Design the lower tub of a robotic mower's sealed chassis. Datum: ground under the rear axle; x left, y rearward, z up (mm).
- Lid: 2.5 high tongue on a 5 mm foam cord; joint plane at z 168, falling 5 % toward the nose; fourteen 4.2 screws.
- Wheel drives: axle z 122.5, faces x ±192, spigots 48 across, four 4.2 screws on a 52 square, 9 N m.
- Caster swivels at (±148, −410): two 608 bearings each, within z 125 to 145.
- Cutting motor: a 79 mm cup slides through at (0, −235), sealed by a bellows with a 96.4 cuff. Its disc sweeps a radius of 120, up to z 78.
- Height unit: 4.2 screws at (60, −166), (56, −124), (−44, −124), (−84, −170), z 119.5.
- Two packs, 38 × 110 × 92, side by side, centred at y −15, base z 68. Their clamp: 4.2 screws at (±52, 30) and (±52, −52), z 122.
- Three upright boards, 1.6 thick, each clipped down at both shoulders with 3.5 screws: main, 250 wide at (0, 100), base z 70, shoulders z 132; ultrasonic, 96 wide along y at (72, −248), base z 109, shoulders z 145; loop sensor, 100 wide at (−22, −438), base z 108, shoulders z 126.
- In the floor: a 21 × 15 rocker switch for a 2 mm panel at (−75, 70), a sounder's 6 mm port at (80, 62), lead grommets for 16 mm holes at (16, −408), (41, −416) and (64, −428). In the rear wall: a 20 mm vent disc at x −20, z 136.
- One hand lifts all 14 kg at the rear.
Splashed, sunlit; 40,000 a year.

The tub has to seal, locate every drive and stand in the sun, so it is one ASA moulding with 3.4 mm walls; slides form the side openings.

The floor lies at z 100 over the disc and drops to z 50 for the packs. The ramp between starts at y −108, just behind the disc's sweep.

The rim groove is 6 deep. With the 2.5 tongue it leaves 3.5 for the 5 mm cord, a squeeze of 30 %.

The caster bearings sit in bosses outside the seal, in trays with six 6 mm drains each. Twelve crush ribs in each bore take up moulding scatter. The well's collar ends in a 0.8 mm bead that keeps the bellows on.

Screw posts taller than 24 mm are cored from below, which avoids thick sections; a 2 mm web keeps them closed.

The carrying bar is 92 mm long between two cheeks that run up to the rim, so the weight goes into the stiffest edge. It is pocketed to 3 mm walls and drained.

The model, in CadQuery:

```python
"""Lower chassis."""

import cadquery as cq
from math import atan2, cos, radians, sin, tan

SIDES = (1, -1)
BIG = (4.2, 3.3, 4.6, 8.6)
MID = (3.5, 2.8, 3.9, 7.4)
CRUSH = 0.18
RIM = [(0, -462), (88, -462, 22), (92, -358, 25), (196, -346, 30), (196, -252, 30), (140, -222, 25), (140, -78, 20), (184, -52, 18), (184, 82, 25), (146, 128, 25), (0, 128)]
RIM_Z, RIM_SLOPE, TUB_TOP = 168, 0.05, 178
RIM_SCREWS = [(52, -462), (108, -356), (196, -299), (140, -205), (140, -98), (184, 62), (82, 128)]
TUB_WALL, TUB_DRAFT, BAY_Z, FLOOR_Z, RAMP_Y = 3.4, 1.5, 50, 100, (-86, -108)
GROOVE_DEEP = 6
CABLE_HOLES = [(16, -408), (41, -416), (64, -428)]
CABLE_HOLE_D = 16
HANDLE_Y, HANDLE_Z, HANDLE_HALF, HANDLE_POCKETS = (150, 166), (58, 80), 46, (-29.4, 0, 29.4)  # the bar by which the mower is carried
LOOM_POSTS = [(102, -270, 140), (102, -150, 144), (-102, -205, 142), (-112, -140, 146), (56, -350, 132)]  # forks that carry the looms
BREATHER_AT, MAIN_SWITCH, SOUNDER = (-20, 136), (-75, 70), (80, 62)
WHEEL_D = 245
AXLE_Z = WHEEL_D / 2
PAD_X = 192
FLANGE_SCREW = 26
CASTER_AT = (148, -410)
BOSS_Z = (125, 145)
TRAY = [(91.5, -440, 4), (180, -440, 22), (182, -376, 12), (166, -352.2, 4), (123, -357.1, 4), (121, -382, 8), (93.6, -386, 4)]
TRAY_RIBS = [*[((x, y), (x + 9.5, y)) for x, y in ((83.8, -428), (84.4, -412), (85, -396))], *[((x, y), (x + 1, y - 9.5)) for x, y in ((132, -348.2), (147, -346.5), (159, -345.1))]]
DRAIN_R = 20
DRAIN_D = 6
DISC_Y = -235
WELL_D, WELL_Z = 92, (91, 122)
BEAD = 0.8
BEAD_HIGH = 1.6
BEAD_END = DISC_Y + 22  # the well's bead runs two thirds round, as far as the mould's jaws reach between the posts
TOWER_Z = 119.5
TOWER_FEET = [(60, -166), (56, -124), (-44, -124), (-84, -170)]
PACK, PACK_AT, CLAMP_POSTS, CLAMP_Z = (38, 110, 92), (19, -15, 68), [(52, 30), (52, -52)], 122
MAIN = ((0, 100, 70), 0, 250, 135, 62, 13)
SONAR = ((72, -248, 109), 90, 96, 58, 36, 13)
LOOP = ((-22, -438, 108), 180, 100, 30, 18, 13)


def both(half):
    """A closed outline from its +x half, which starts and ends on the centre line."""
    side = [p for p in half if p[0]]
    return side + [(-p[0], *p[1:]) for p in reversed(side)]


def rect(x0, x1, y0, y1, r=0):
    return [(x0, y0, r), (x1, y0, r), (x1, y1, r), (x0, y1, r)]


def outline(points, inset=0.0, z=0.0):
    """A closed wire through corners (x, y, radius), moved inward by inset."""
    corners = [cq.Vector(p[0], p[1], z) for p in points]
    ways = [(b - a).normalized() for a, b in zip(corners, corners[1:] + corners[:1])]
    hand = 1 if sum(a.cross(b).z for a, b in zip(corners, corners[1:] + corners[:1])) > 0 else -1
    bends = []
    for k, (corner, point) in enumerate(zip(corners, points)):
        u, v = ways[k - 1], ways[k]
        turn = atan2(u.cross(v).z, u.dot(v))
        corner = corner + cq.Vector(0, 0, hand).cross(u + v).normalized() * (inset / cos(turn / 2))
        if len(point) > 2 and point[2]:
            r = max(point[2] - inset * (hand if turn > 0 else -hand), 0.3)
            reach = r * tan(abs(turn) / 2)
            bends.append((corner - u * reach, corner + (v - u).normalized() * (r / cos(turn / 2) - r), corner + v * reach))
        else:
            bends.append((corner,))
    edges = []
    for bend, after in zip(bends, bends[1:] + bends[:1]):
        if len(bend) == 3:
            edges.append(cq.Edge.makeThreePointArc(*bend))
        edges.append(cq.Edge.makeLine(bend[-1], after[0]))
    return cq.Wire.assembleEdges(edges)


def lean(height, draft):
    return abs(height) * tan(radians(draft))


def prism(points, z0, z1, inset=0.0, draft=0.0, on=cq.Plane.XY()):
    """The outline at z0, raised to z1; it narrows toward z1 by the draft."""
    foot = outline(points, inset, z0)
    if draft:
        solid = cq.Solid.makeLoft([foot, outline(points, inset + lean(z1 - z0, draft), z1)], True)
    else:
        solid = cq.Solid.extrudeLinear(cq.Face.makeFromWires(foot), cq.Vector(0, 0, z1 - z0))
    return solid.moved(on.location)


def block(x0, x1, y0, y1, z0, z1):
    return cq.Solid.makeBox(abs(x1 - x0), abs(y1 - y0), abs(z1 - z0), cq.Vector(min(x0, x1), min(y0, y1), min(z0, z1)))


def peg(x, y, z0, z1, d, draft=0.0, on=cq.Plane.XY()):
    """A round boss or core pin, d across at z0; it narrows toward z1 by the draft."""
    base = cq.Plane((x, y, z0), (1, 0, 0), (0, 0, z1 - z0))
    if draft:
        solid = cq.Solid.makeCone(d / 2, d / 2 - lean(z1 - z0, draft), abs(z1 - z0))
    else:
        solid = cq.Solid.makeCylinder(d / 2, abs(z1 - z0))
    return solid.moved(on.location * base.location)


def pilot(x, y, z0, z1, screw):
    """The cored hole of a thread-forming screw, from its mouth z0."""
    return peg(x, y, z0, z1, screw[1], 0.55)


def rib(a, b, z0, z1, thick=1.6, draft=0.6):
    """A rib from a to b, thick at its crest z0 and growing toward its root z1."""
    along = cq.Vector(b[0] - a[0], b[1] - a[1], 0)
    return prism(rect(0, along.Length, -thick / 2, thick / 2), z0, z1, draft=-draft, on=cq.Plane((a[0], a[1], 0), along, (0, 0, 1)))


def turned(profile):
    """A solid of revolution about z from corners (r, z, radius)."""
    face = cq.Face.makeFromWires(outline(profile)).moved(cq.Plane.XZ().location)
    return cq.Solid.revolve(face, 360, cq.Vector(0, 0, 0), cq.Vector(0, 0, 1))


def ring(d0, d1, z0, z1):
    return turned(rect(d0 / 2, d1 / 2, z0, z1))


def circle(count, r, start=0.0):
    return [(r * cos(radians(start + k * 360 / count)), r * sin(radians(start + k * 360 / count))) for k in range(count)]


def pairs(points):
    return [(s * p[0], *p[1:]) for p in points for s in (SIDES if p[0] else (1,))]


def other_side(shape):
    return shape.mirror("YZ")


def twice(*shapes):
    return [*shapes, *map(other_side, shapes)]


def on_edge(points, near):
    """The spot of an outline that is nearest to a point, with its x axis pointing out of the outline."""
    wire = outline(points)
    near = cq.Vector(near[0], near[1], 0)
    vertex = cq.Vertex.makeVertex(near.x, near.y, 0)
    edge = min(wire.Edges(), key=lambda e: e.distance(vertex))
    if edge.geomType() == "CIRCLE":
        centre = edge.arcCenter()
        out = (near - centre).normalized()
        spot = centre + out * edge.radius()
    else:
        start = edge.startPoint()
        way = (edge.endPoint() - start).normalized()
        out = cq.Vector(way.y, -way.x, 0)
        spot = start + way * (near - start).dot(way)
    probe = spot + out
    if cq.Face.makeFromWires(wire).distance(cq.Vertex.makeVertex(probe.x, probe.y, 0)) < 1e-4:
        out = out * -1
    return cq.Plane(spot, out, (0, 0, 1)).location


def bearing_seat(x, y, face, floor, d):
    """A bore with twelve crush ribs, which take up the scatter of the moulding, and a lead-in over their ends."""
    way = 1 if floor > face else -1
    ribs = [peg(x + a, y + b, face - way, floor, 2) for a, b in circle(12, d / 2 + 1 - CRUSH, 15)]
    return peg(x, y, face - way, floor, d + 0.2).cut(*ribs).fuse(peg(x, y, face - way * 0.2, face + way * 1.4, d + 1.2, 30))


def bead(r, z):
    """Corners (r, z) of a round bead at the lower end of a collar."""
    return [(r + BEAD, z, 0.7), (r + BEAD, z + BEAD_HIGH - 0.4, 0.6), (r - 0.1, z + BEAD_HIGH + 0.4)]


RIM_PLANE = cq.Plane((0, 0, RIM_Z), (1, 0, 0), (0, -RIM_SLOPE, 1))
LUG_OUT = 10.5


def rim_z(y):
    return RIM_Z + RIM_SLOPE * y


def rim_screws():
    spots = [on_edge(both(RIM), p) * cq.Location((LUG_OUT, 0, 0)) for p in pairs(RIM_SCREWS)]
    return [cq.Location((0, 0, round(rim_z(p.toTuple()[0][1]), 1))) * p for p in spots]


def over_rim():
    return prism(rect(-300, 300, -600, 300), 0, 200, on=RIM_PLANE)


def band(outer, inner, z0, z1, draft):
    """A ring that follows the rim between two insets, and thins from z0 toward z1."""
    past = 0.5 if z1 > z0 else -0.5
    return prism(both(RIM), z0, z1, outer, draft, RIM_PLANE).cut(prism(both(RIM), z0 - past, z1 + past, inner, -draft, RIM_PLANE))


def tub(inset):
    underside = [(-500, FLOOR_Z, 0), (RAMP_Y[1], FLOOR_Z, 8 + inset), (RAMP_Y[0], BAY_Z, 10 - inset), (160, BAY_Z, 0), (160, 260, 0), (-500, 260, 0)]
    underside = [(y, z, r and r + inset * (1 if z == BAY_Z else -1)) for y, z, r in underside]
    return prism(both(RIM), TUB_TOP + inset, BAY_Z - 5, 2.6 + inset, TUB_DRAFT).intersect(prism(underside, -250, 250, inset, on=cq.Plane.YZ()))


def floor_z(y):
    return FLOOR_Z if y < RAMP_Y[1] else BAY_Z


def clip_places(board):
    """On each shoulder of an upright board, with y toward the post behind it."""
    at, turn, wide, _, shoulder, step = board
    return [cq.Location(at, (0, 0, 1), turn) * cq.Location((s * (wide - step) / 2, 0, shoulder)) for s in SIDES]


CLIP_POST = 8.5
TALL_POST = 24


def tub_posts():
    """Every screw post on the tub's floor: (x, y, top, screw)."""
    clips = [(p * cq.Location((0, CLIP_POST, 0))).toTuple()[0] for b in (MAIN, SONAR, LOOP) for p in clip_places(b)]
    return [*[(*p, MID) for p in clips], *[(x, y, TOWER_Z, BIG) for x, y in TOWER_FEET], *[(x, y, CLAMP_Z, BIG) for x, y in pairs(CLAMP_POSTS)]]


def axle(side):
    """The frame of a drive wheel: z runs outward along the axle from the centre line, x upward."""
    return cq.Plane((0, 0, AXLE_Z), (0, 0, 1), (side, 0, 0)).location


FLANGE_HOLES = [(a * FLANGE_SCREW, b * FLANGE_SCREW) for a in SIDES for b in SIDES]
SPIGOT_D, PAD_FOOT = 48, 178.4


def motor_opening():
    return peg(0, 0, PAD_X + 1, PAD_X - 19, SPIGOT_D + 0.7, 0.6).moved(axle(1))


BREATHER = cq.Plane((BREATHER_AT[0], RIM[-1][1] + 3, BREATHER_AT[1]), (1, 0, 0), (0, 1, 0))


def breather_opening():
    return peg(0, 0, 1, -13, 17, 1, BREATHER)


HANDLE_CHEEK = [(RIM[-1][1] + 4.6, rim_z(RIM[-1][1]) - GROOVE_DEEP), (HANDLE_Y[0], HANDLE_Z[1])]  # its upper edge (y, z)


def handle():
    """A round-bottomed bar between two cheeks, which run up the rear wall to the rim."""
    (y0, y1), (z0, z1), half = HANDLE_Y, HANDLE_Z, HANDLE_HALF
    wall = RIM[-1][1] - 9

    def bar(inset):
        top = z1 + inset + 0.01 * bool(inset)
        return prism([(y0, top), (y0 + 0.4, z0, 7), (y1 - 0.4, z0, 7), (y1, top)], -half - 2, half + 2, inset, on=cq.Plane.YZ())

    side = prism([(wall, z0 - 1), (y1 + 0.2, z0 - 1, 8), (y1 + 0.6, z1), *HANDLE_CHEEK[::-1], (wall, HANDLE_CHEEK[0][1])], -99, 99, on=cq.Plane.YZ())
    cheek = rib((half + 1.4, wall), (half + 1.4, y1 + 2), z0 - 2, RIM_Z + 2, 2.6, 0.55).intersect(side)
    return (
        bar(0)
        .cut(*[bar(3).intersect(prism(rect(x - 13.4, x + 13.4, y0, y1), z1 + 1, z0, draft=1)) for x in HANDLE_POCKETS])
        .fuse(*twice(cheek))
        .cut(*[peg(x, (y0 + y1) / 2, z0 + 5, z0 - 1, 4, 1) for x in HANDLE_POCKETS])  # drains
    )


def loom_post(x, y, z):
    post = rib((x - 8, y), (x + 8, y), z + 4, FLOOR_Z, 2.4)
    flanges = [rib((x + s * 6.4, y - 4), (x + s * 6.4, y + 4), z + 3.5, FLOOR_Z, 1.6) for s in SIDES]
    slot = prism([(x - 4.6, z - 5, 3), (x + 4.6, z - 5, 3), (x + 4.8, z + 5), (x - 4.8, z + 5)], -y - 6, -y + 6, on=cq.Plane.XZ())
    return post.fuse(*flanges).cut(slot)


def make_room():
    room = tub(TUB_WALL).cut(peg(0, DISC_Y, WELL_Z[1], FLOOR_Z, WELL_D + 4.6, -1))
    for x, y, top, screw in tub_posts():
        room = room.cut(peg(x, y, top, floor_z(y), screw[3] + (top - floor_z(y) > TALL_POST) * 1.6, -1))
    for at, turn, wide, *_ in (MAIN, SONAR, LOOP):
        comb = rib((0, -5), (0, 5), at[2] + 4, floor_z(at[1]), 2).cut(block(-3, 3, -0.95, 0.95, at[2], at[2] + 9))
        place = cq.Location((at[0], at[1], 0), (0, 0, 1), turn)
        room = room.cut(*[comb.moved(place * cq.Location((s * (wide / 2 - 18), 0, 0))) for s in SIDES])
    room = room.cut(*[loom_post(*p) for p in LOOM_POSTS])

    # cradle of the packs, and floor ribs
    x, y, z = PACK_AT
    reach = x + PACK[0] / 2 + 0.4
    cradle = [
        rib((-reach - 10, b), (reach + 10, b), z + 14, BAY_Z, 1.8).cut(
            prism([(-reach, z), (reach, z), (reach + 0.5, z + 20), (-reach - 0.5, z + 20)], -b - 3, -b + 3, on=cq.Plane.XZ())
        )
        for b in (y, *[b for _, b in CLAMP_POSTS])
    ]
    stops = [rib((a, y + s * (PACK[1] / 2 + 0.8)), (a, y + s * (PACK[1] / 2 + 9)), z + 18, BAY_Z, 1.8) for a in (x, -x) for s in SIDES]
    floor_ribs = [
        rib((WELL_D / 2 + 1, DISC_Y), (60, DISC_Y), 116, FLOOR_Z),
        rib((33, DISC_Y - 33.5), (60, -312), 114, FLOOR_Z),
        rib((60, -312), (116, -312), 113, FLOOR_Z),
        rib((116, -250), (116, -349), 117, FLOOR_Z),
        rib((70, -119), (137, -119), 114, FLOOR_Z),
    ]
    return (
        room.cut(*cradle, *stops)
        .cut(*twice(*floor_ribs))
        .cut(*twice(*[rib((96, b), (181, b), 66, BAY_Z, 1.8) for b in (-34, 34)]))
    )


def make_lower_chassis():
    room = make_room()

    x, y = CASTER_AT
    tray = prism(TRAY, rim_z(y) + 5, BOSS_Z[0] + 1, -0.2, 2).fuse(*[rib(a, b, BOSS_Z[0] + 2, rim_z(a[1]) - 7, 2) for a, b in TRAY_RIBS])
    boss = peg(x, y, BOSS_Z[1] - 0.2, BOSS_Z[0], 27, -1).fuse(
        *[rib((x + u, y + v), (x + 2.1 * u, y + 2.1 * v), BOSS_Z[1] - 4, BOSS_Z[0] + 2, 1.8) for u, v in circle(6, 12.6, 30)]
    )
    caster_bore = [
        bearing_seat(x, y, BOSS_Z[0], BOSS_Z[0] + 7, 22),
        bearing_seat(x, y, BOSS_Z[1] - 0.2, BOSS_Z[1] - 7, 22),
        peg(x, y, BOSS_Z[0], BOSS_Z[1], 19, -1),
    ]

    collar = turned([(0, WELL_Z[0]), *bead(WELL_D / 2 + 2.4, WELL_Z[0]), (WELL_D / 2 + 2.45, FLOOR_Z + 1), (0, FLOOR_Z + 1)])
    collar = (
        collar.moved(cq.Location((0, DISC_Y, 0)))
        .cut(block(-60, 60, BEAD_END, DISC_Y + 60, WELL_Z[0] - 1, FLOOR_Z + 2))
        .fuse(peg(0, DISC_Y, WELL_Z[0], FLOOR_Z + 1, WELL_D + 4.7, -0.6))
    )

    pad = (
        peg(0, 0, PAD_X, PAD_FOOT, SPIGOT_D + 11, -1)
        .cut(ring(SPIGOT_D - 2, SPIGOT_D + 6.4, PAD_X - 2, PAD_X + 1))
        .fuse(*[peg(a, b, PAD_X, PAD_FOOT, BIG[3], -1) for a, b in FLANGE_HOLES])
        .fuse(*[rib((a * 0.78, b * 0.78), (a * 0.9, b * 0.9), PAD_X - 1, PAD_FOOT, 2.4) for a, b in FLANGE_HOLES])
    )

    flange = cq.Solid.makeLoft(
        [outline(both(RIM), inset, z) for inset, z in ((-5.3, 1), (-4.65, -GROOVE_DEEP - 2.4), (4.4, -GROOVE_DEEP - 3))], True
    ).moved(RIM_PLANE.location)
    lug = prism([(-LUG_OUT + 3, -7), (4.4, -4.3, 4), (4.4, 4.3, 4), (-LUG_OUT + 3, 7)], 2, -4, draft=1).fuse(peg(0, 0, -3, -15, BIG[3] - 0.6, 1))
    screws = rim_screws()
    well = turned([(0, WELL_Z[0] - 1), (WELL_D / 2, WELL_Z[0] - 1), (WELL_D / 2 - 0.25, FLOOR_Z + 1), (WELL_D / 2 + 0.1, WELL_Z[1] + 1), (0, WELL_Z[1] + 1)])

    part = (
        tub(0)
        .fuse(flange)
        .fuse(handle())
        .fuse(*twice(tray, pad.moved(axle(1))), collar, peg(0, 0, 0, -8, 22, -1, BREATHER))
        .fuse(*[lug.moved(p) for p in screws])
        .cut(room, *twice(prism(TRAY, rim_z(y) + 6, BOSS_Z[0] + 4, 2.6, 2)))
        .fuse(*twice(boss))
        .cut(*twice(*caster_bore, *[peg(x + u, y + v, BOSS_Z[0], BOSS_Z[0] + 5, DRAIN_D) for u, v in circle(6, DRAIN_R)]))
        .cut(over_rim())
        .cut(band(-2.9, 2.9, 0.5, -GROOVE_DEEP, 4))
        .cut(*[pilot(0, 0, 1, -16, BIG).moved(p) for p in screws])
        .cut(well.moved(cq.Location((0, DISC_Y, 0))))
    )

    for x, y, top, screw in tub_posts():
        if top - floor_z(y) > TALL_POST:
            part = part.cut(pilot(x, y, top, top - 16, screw), peg(x, y, top - 18, floor_z(y) - 1, screw[3] - 3, -1))
        else:
            part = part.cut(pilot(x, y, top, floor_z(y) + TUB_WALL - 0.5, screw))

    # the switch's catches take a panel of 2
    seat = [prism(rect(-9.6, 9.6, -6.45, 6.45), BAY_Z - 1, BAY_Z + 4), prism(rect(-13, 13, -10, 10, 2), BAY_Z + 2, BAY_Z + 4, draft=-10)]
    return (
        part.cut(*twice(motor_opening(), *[pilot(a, b, PAD_X, PAD_X - 12.5, BIG).moved(axle(1)) for a, b in FLANGE_HOLES]), breather_opening())
        .cut(*[peg(x, y, FLOOR_Z - 1, FLOOR_Z + 4, CABLE_HOLE_D) for x, y in CABLE_HOLES])
        .cut(*[hole.moved(cq.Location((*MAIN_SWITCH, 0))) for hole in seat], peg(*SOUNDER, BAY_Z - 1, BAY_Z + 4, 6))
    )


result = cq.Workplane(obj=make_lower_chassis())
```
